For a small racing quadcopter, design the propeller that turns anticlockwise seen from above. It must lift 3 N at 20,000 rpm, and the motor has 0.03 N m to give it continuously.

It drops over a 5 mm stud onto a flat seat 8.4 mm across. The stud's M5 thread starts 4.6 mm above the seat and ends at 11.3 mm; a nut 9 mm across flats, with 7 mm of thread, clamps the hub. The motor's 27 mm top lies 2.2 mm below the seat at its centre and falls away outward. The next rotor's axis is 152 mm off, so stay within 140 mm diameter.

Hirers fly these into gates. We would like blades that bend before they shatter, because people stand near the track. 4,000 a year go on new craft.

Gate strikes decide the material: PA6 is tough and bends where a brittle plastic would splinter. Twisted blades in thousands a year mean injection moulding.

The propeller has two blades, 127 mm in diameter, which leaves 25 mm to its neighbour. Pitch is 76 mm, chosen to stay near 0.03 N m at 20,000 rpm; thrust and torque are still to be measured. Toward the hub the twist is eased to at most 27°.

The chord is widest, 13.9 mm, at 26 mm radius. Thickness falls from about 2.2 mm at the hub to 1.1 mm at the tip. A blade of about 0.8 g with its centre at 31 mm pulls some 110 N at full speed, or about 8 MPa at the root. Edges are 0.7 mm thick so that the plastic fills them.

The blades run into the hub in a hollow of 0.8 mm radius all round. A gate strike bends a blade hardest there, and PA6 cracks readily from a notch, so from a sharp corner the blade could snap off instead of bending. The hub's faces are close, about 0.5 mm below the trailing edge and 0.65 mm above the blade's back near the leading edge. Where the hollow would pass them, it is cut off flush.

The hub is 10.5 mm across and 5.5 mm high, taller than the thread's start, so the nut clamps it. It has 1° of draft each way from mid-height. The bore is 5.1 mm.

The model, in build123d:

```python
"""Propeller CCW."""

import math
from functools import cache
from build123d import *

PROP_PITCH, PROP_STEEPEST, PROP_CAMBER, PROP_LAND = 76, 27, 0.035, 0.7  # the edges are thick enough to fill
HUB_D, HUB_H, HUB_BORE, HUB_DRAFT = 10.5, 5.5, 5.1, 1
PROP_D, TIP_R, TIP_FLARE = 127, 3, 35
ROOT_R, ROOT_TURNS = 0.8, (75, 60, 45, 30)  # hollow round the blade's root, in steps of 15 degrees and a last one of 30 that runs out into the blade
ROOT_SINK, ROOT_ENDS, ROOT_BURIED = 0.09, (2, 6.5), 0.15  # it starts inside the hub and ends inside the blade
BLADE = [(3.2, 7.3, 2.7, 2.4), (10.8, 11, 2.45, 1.8), (18.4, 13.2, 2.25, 1.5), (26, 13.9, 2.2, 1.35), (33.6, 13.5, 2.25, 1.25),
         (41.2, 12.3, 2.4, 1.15), (48.8, 10.4, 2.6, 1.1), (56.4, 7.9, 2.85, 1.1), (64, 4.6, 3.15, 1.1)]  # radius, chord, height, thickness


def turned(profile):
    """The half section (radius, height) of a round piece."""
    with BuildSketch(Plane.XZ) as section:
        Polygon(*profile, align=None)
    return section.sketch


def rounded(points, radius):
    with BuildSketch() as outline:
        Polygon(*points, align=None)
        fillet(outline.vertices(), radius)
    return outline.sketch


def blade_line(row, hand, side):
    """Points across the blade from trailing to leading edge: its back (1), mean line (0) or face (-1)."""
    r, chord, z, thick = row
    helix = math.atan(PROP_PITCH / (2 * math.pi * r))
    twist = (helix**-4 + math.radians(PROP_STEEPEST) ** -4) ** -0.25  # true pitch outboard, eased toward the hub
    points = []
    for u in (0, 0.2, 0.45, 0.68, 0.87, 1):
        fullness = math.sin(math.pi * u**1.6) ** 0.8 if 0 < u < 1 else 0
        mean = z + (u - 0.5) * chord * math.sin(twist) + PROP_CAMBER * chord * (4 * u * (1 - u) - 0.5)
        points.append((r, hand * (u - 0.5) * chord * math.cos(twist), mean + side * (PROP_LAND + (thick - PROP_LAND) * fullness) / 2))
    return points


def blade_wire(back, face):
    """The closed outline; back and face both run from trailing to leading edge."""
    face = face[::-1]
    with BuildLine() as section:
        Spline(*back)
        Line(back[-1], face[0])
        Spline(*face)
        Line(face[-1], back[0])
    return section.wire()


def blade_section(row, hand):
    return Face(blade_wire(blade_line(row, hand, 1), blade_line(row, hand, -1)))


def root_wire(reach, grow, hand, flat=False):
    """The blade's outline near the hub, grown all round, on a cylinder about the hub's axis or on a flat across the blade."""
    sides = []
    for side in (1, -1):
        near, far = [blade_line((r, chord + 2 * grow, z, thick), hand, side) for r, chord, z, thick in BLADE[:2]]
        points = []
        for (x0, y0, z0), (x1, y1, z1) in zip(near, far):
            slope = (y1 - y0) / (x1 - x0)
            start = y0 - slope * x0
            x = reach if flat else (math.sqrt(reach**2 * (1 + slope**2) - start**2) - slope * start) / (1 + slope**2)
            points.append((x, start + slope * x, z0 + (z1 - z0) * (x - x0) / (x1 - x0) + side * grow))
        sides.append(points)
    return blade_wire(*sides)


def make_root(hand):
    """The hollow between hub and blade, cut off flush with the hub's faces."""
    turns = [math.radians(turn) for turn in ROOT_TURNS]
    steps = [(HUB_D / 2 - ROOT_SINK + ROOT_R * (1 - math.sin(turn)), ROOT_R * (1 - math.cos(turn))) for turn in turns]
    wires = [root_wire(ROOT_ENDS[0], steps[0][1], hand, flat=True)]
    wires += [root_wire(reach, grow, hand) for reach, grow in steps]
    wires += [root_wire(ROOT_ENDS[1], -ROOT_BURIED, hand, flat=True)]
    with BuildPart() as root:
        add(Solid.make_loft(wires, ruled=True))
        Cylinder(HUB_D, HUB_H, align=(Align.CENTER, Align.CENTER, Align.MIN), mode=Mode.INTERSECT)
    return root.part


@cache
def make_propeller(hand):
    """hand: 1 turns anticlockwise seen from above, -1 clockwise."""
    r, lean = HUB_D / 2, HUB_H / 2 * math.tan(math.radians(HUB_DRAFT))
    hub = turned([(0, 0), (r - lean, 0), (r, HUB_H / 2), (r - lean, HUB_H), (0, HUB_H)])
    sections = [blade_section(row, hand) for row in BLADE]
    root = make_root(hand)
    nose, spread = PROP_D / 2 - TIP_R + TIP_R / math.sin(math.radians(TIP_FLARE)), math.tan(math.radians(TIP_FLARE))
    tip = rounded([(nose, 0), (-nose, 2 * nose * spread), (-nose, -2 * nose * spread)], TIP_R)
    with BuildPart() as blade:
        loft(sections)
        extrude(tip, amount=2 * HUB_H, both=True, mode=Mode.INTERSECT)
        add(root)
    with BuildPart() as propeller:
        revolve(hub, Axis.Z)
        with PolarLocations(0, 2):
            add(blade.part)
        Hole(HUB_BORE / 2)
    return propeller.part


result = make_propeller(1)
```
